A rope-hung washing robot never balances exactly as calculated, so the fitter levels it at the end with loose weights. Please design that weight.

It must bolt to square steel tubes of two sizes, 50 and 60 mm wide. Each has two M6 threads 230 mm apart, one above the other. Measured from the midpoint between the threads, there is room for 180 mm up and 180 mm down before a tyre or an axle socket is in the way, and 50 mm to each side. The bolts allow 15 mm of stack. We want about 1.8 kg in all, in two equal pieces that can be split between places. It hangs over a street in rain. We build 30 machines a year, with two pieces each.

Two pieces of about 0.9 kg must stack within 15 mm, so each is a 6 mm plate and the pair takes 12 mm. Steel is dense and cheap, and S235 is enough because the plate carries only itself.

At 6 mm, 0.9 kg needs about 190 cm² of area. I make it 70 x 270 mm: 187.5 cm² x 0.6 cm x 7.85 g/cm³ = 883 g. The length leaves 20 mm from each hole's centre to the end, and the width overhangs the narrower tube by only 10 mm a side.

The plate is laser cut with two 6.6 mm holes at 230 mm, then powder coated. Two bolts mean that one loose bolt can't drop it. The corners have a 10 mm radius, which is kinder to hands and holds paint better than a sharp corner. With both ends alike, it fits either way up.

CAD program (CadQuery, mm):

```python
"""Trim weight."""

import cadquery as cq

CLEAR = {3: 3.4, 4: 4.5, 5: 5.5, 6: 6.6, 8: 9, 10: 11, 12: 13.5}
BOOM_Z = 2200
POST_NUTS_Z = (BOOM_Z + 130, BOOM_Z + 360)
TRIM_W = 70
TRIM_H = 270
TRIM_T = 6
TRIM_SCREWS = POST_NUTS_Z[1] - POST_NUTS_Z[0]

weight = (
    cq.Workplane("XY")
    .box(TRIM_W, TRIM_H, TRIM_T, centered=(True, True, False))
    .edges("|Z")
    .fillet(10)
    .faces(">Z")
    .workplane(origin=(0, 0, TRIM_T))
    .pushPoints([(0, -TRIM_SCREWS / 2), (0, TRIM_SCREWS / 2)])
    .hole(CLEAR[6])
)

result = weight
```
